- Sliding half of an overload clutch in a toy's lift drive. It must ride out of its gear when overloaded and drop back in.
- Datum z = 0: the gear's flat face. From it rise nine V teeth, 1.1 mm high, between radii 3.7 and 5.8 mm, with 29° flanks.
- The shaft through it is round, 4.8 mm.
- A follower on the shaft has its face at z = 11.4. Three jaws reach back from it to z = 4.9, between radii 4.2 and 5.8 mm, each 58.8° wide. They take the torque.
- A spring 7.6 mm across pushes the disc from the follower's face, with 15 N at a length of 8.8 mm.
- The housing leaves a diameter of 12.5 mm.
- Torque at the jump: 0.1 N m. It runs dry; gear and follower are acetal.
- 200,000 a year.

The disc slides on acetal at its teeth and its jaws, and acetal on acetal wears badly when dry, so I mould it in PA6.

Nine V teeth match the gear's. The spring needs 8.8 mm of the 11.4, and the teeth take 1.1, which leaves a plate 1.5 mm thick. I make it 11.8 mm across.

Three jaws stand on the back between those of the follower. At a radius of 5 mm, 0.1 N m is 20 N in all, and at a friction of 0.2 that holds the disc back by only 4 N against the 15 N spring. Each jaw is 58.8° wide, so 0.1 mm stays free at each flank. At 6.5 mm long they overlap the follower's by 4.2 mm. They end 2.3 mm short of its face, and the 1.1 mm jump still leaves 1.2 mm. The spring sits inside them with 0.4 mm a side.

The bore is 5 mm, which leaves the disc 0.2 mm of play to slide on the shaft.

The part in build123d (millimetres):

```python
"""Clutch disc."""

import math
from build123d import *

DRAFT = 0.7
PLAY = 0.1
LEAD_IN = 0.3
LIFT_AT = (-59, 41)
LIFT = 96  # the lift's whole swing, in degrees


def spot(axis, a, b, t):
    """The point t along an axis, at (a, b) in the other two coordinates."""
    return Vector(*{"x": (t, a, b), "y": (a, t, b), "z": (a, b, t)}[axis])


def polar(centre, r, angle):
    return centre[0] + r * math.cos(math.radians(angle)), centre[1] + r * math.sin(math.radians(angle))


def bearing(a, b):
    return math.degrees(math.atan2(b[1] - a[1], b[0] - a[0]))


def meet(a, ra, b, rb):
    """The point ra from a and rb from b, to the left of the line from a to b."""
    d = math.dist(a, b)
    return polar(a, ra, bearing(a, b) + math.degrees(math.acos((ra * ra + d * d - rb * rb) / (2 * ra * d))))


def drawn(face, way, draft):
    """A sketch extruded by a vector; its sides lean in by the draft."""
    solid = Solid.extrude(face, way)
    sides = [f for f in solid.faces() if abs(f.normal_at().dot(way.normalized())) < 0.5]
    return solid.draft(sides, Plane(face.center(), z_dir=way), draft) if draft else solid


def post(axis, at, d, start, end, draft=DRAFT):
    """A round boss or hole, d across at its start."""
    seat, long = Plane(spot(axis, *at, start), z_dir=spot(axis, 0, 0, end - start)), abs(end - start)
    return Solid.make_cone(d / 2, d / 2 - long * math.tan(math.radians(draft)), long, seat) if draft else Solid.make_cylinder(d / 2, long, seat)


def bore(axis, at, d, mouth, floor, lead=LEAD_IN, draft=0):
    """A hole with a lead-in at its mouth."""
    way, deep = math.copysign(1, floor - mouth), abs(floor - mouth)
    rim = [(0, 0), (d / 2 + lead, 0), (d / 2, lead), (d / 2 - deep * math.tan(math.radians(draft)), deep), (0, deep)]
    seat = Plane(spot(axis, *at, mouth), z_dir=spot(axis, 0, 0, way))
    return Solid.revolve(Face(Wire.make_polygon([seat.from_local_coords((r, 0, t)) for r, t in rim])), 360, Axis(seat.origin, seat.z_dir))


def facets(ring):
    """One face through the points if they lie in a plane, else triangles."""
    middle = sum(ring, Vector()) / len(ring)
    normal = sum(((p - middle).cross(q - middle) for p, q in zip(ring, ring[1:] + ring[:1])), Vector()).normalized()
    if all(abs((p - middle).dot(normal)) < 1e-7 for p in ring):
        return [Face(Wire.make_polygon(ring))]
    fan = [(ring[0], ring[1], ring[2]), (ring[0], ring[2], ring[3])] if len(ring) == 4 else [(middle, p, q) for p, q in zip(ring, ring[1:] + ring[:1])]
    return [Face(Wire.make_polygon(three)) for three in fan]


def faceted(*rings):
    """A flat-faced loft through rings of as many points."""
    rings = [[Vector(*p) for p in ring] for ring in rings]
    sides = [[a[i - 1], a[i], b[i], b[i - 1]] for a, b in zip(rings, rings[1:]) for i in range(len(a))]
    return Solid(Shell([face for ring in (rings[0], rings[-1], *sides) for face in facets(ring)]))


def one(shape):
    """The main solid of a cut or a union."""
    return max(shape.solids(), key=lambda s: s.volume)


MODULE = 0.5
SECTOR_MODULE = 0.6
LIFT_PINION = 12
SECTOR = 37
SECTOR_TEETH = 12
SECTOR_MESH = -35
SHAFT_D = 4.8
DOGS, DOG_H, DOG_R = 9, 1.1, (3.7, 5.8)  # V teeth with flanks of 29 degrees
JAWS, JAW_R, JAW_LENGTH = 3, (4.2, 5.8), 6.5  # the disc slides on these, between those of the follower
CAM_R = 5.8
CAM_NOSE_R = 2.5
LIMIT_TIP_R = 0.6
LIMIT_REST = 5
LIMIT_PRESS = 0.6


def apart(a, b, module=MODULE):
    return module * (a + b) / 2


SHAFT_AT = polar(LIFT_AT, apart(LIFT_PINION, SECTOR, SECTOR_MODULE), SECTOR_MESH)
DISC_T = 1.5


def meshed(at, count, other_at, other_count, other_turn):
    """The turn at which a gear's teeth fall into the gaps of another."""
    line = bearing(other_at, at)
    return line + 180 + 180 / count + (line - other_turn) * other_count / count


def dogs(middle, way, first):
    """A ring of V teeth about the plane z = middle. Their flanks meet on the axis, and their crests are all but sharp."""
    half, slope = 180 / DOGS, DOG_H / 2 / DOG_R[1]

    def section(u):
        wide, ridge_, valley, foot = u * math.tan(math.radians(half)), slope * u, -slope * u / math.cos(math.radians(half)), -DOG_H / 2 - 0.4
        crest = ridge_ + (valley - ridge_) / 20
        return [(u, v, middle + way * z) for v, z in ((-wide, foot), (-wide, valley), (-wide / 20, crest), (wide / 20, crest), (wide, valley), (wide, foot))]

    ring = post("z", (0, 0), 2 * DOG_R[1], middle - 2, middle + 2, 0).cut(post("z", (0, 0), 2 * DOG_R[0], middle - 2, middle + 2, 0))
    tooth = one(faceted(section(DOG_R[0] - 0.5), section(DOG_R[1] + 0.2)) & ring)
    return [tooth.rotate(Axis.Z, first + 2 * half * k) for k in range(DOGS)]


def jaws(root, end, first):
    """Fingers round the clutch spring, which carry the torque at a radius of 5."""
    half = 90 / JAWS - 0.6
    arcs = [Edge.make_three_point_arc(*[(*polar((0, 0), r, side * half), root) for side in sides]) for r, sides in zip(JAW_R, ((-1, 0, 1), (1, 0, -1)))]
    finger = drawn(Face(Wire([arcs[0], Edge.make_line(arcs[0] @ 1, arcs[1] @ 0), arcs[1], Edge.make_line(arcs[1] @ 1, arcs[0] @ 0)])), Vector(0, 0, end - root), 0.55)
    return [finger.rotate(Axis.Z, first + 360 * k / JAWS) for k in range(JAWS)]


SECTOR_TURN = SECTOR_MESH + 180 / SECTOR - (SECTOR_TEETH - 1) * 360 / SECTOR
SHAFT_TURN = meshed(SHAFT_AT, LIFT_PINION, LIFT_AT, SECTOR, SECTOR_TURN)
CAM_LEAD = bearing((0, 0), meet((0, 0), LIMIT_REST + LIMIT_PRESS + LIMIT_TIP_R, (CAM_R - CAM_NOSE_R, 0), CAM_NOSE_R + LIMIT_TIP_R))
CAM_LOBES = (-SHAFT_TURN - CAM_LEAD, LIFT * SECTOR / LIFT_PINION - SHAFT_TURN + CAM_LEAD)
CAM_OVER = 12  # degrees that each lobe goes on past its crest; the follower has two, which work switches
JAW_TURN = CAM_LOBES[1] - CAM_OVER + 180 / JAWS  # of the follower's jaws, set so that its mould can reach the farther lobe; the disc's stand midway between them

with BuildPart() as disc:
    add([post("z", (0, 0), 2 * DOG_R[1] + 0.2, DOG_H, DOG_H + DISC_T, 0), *dogs(DOG_H / 2, -1, 180 / DOGS)])
    add(jaws(DOG_H + DISC_T, DOG_H + DISC_T + JAW_LENGTH, JAW_TURN + 180 / JAWS))
    add(bore("z", (0, 0), SHAFT_D + 2 * PLAY, DOG_H, DOG_H + DISC_T, 0.2), mode=Mode.SUBTRACT)

result = disc.part
```
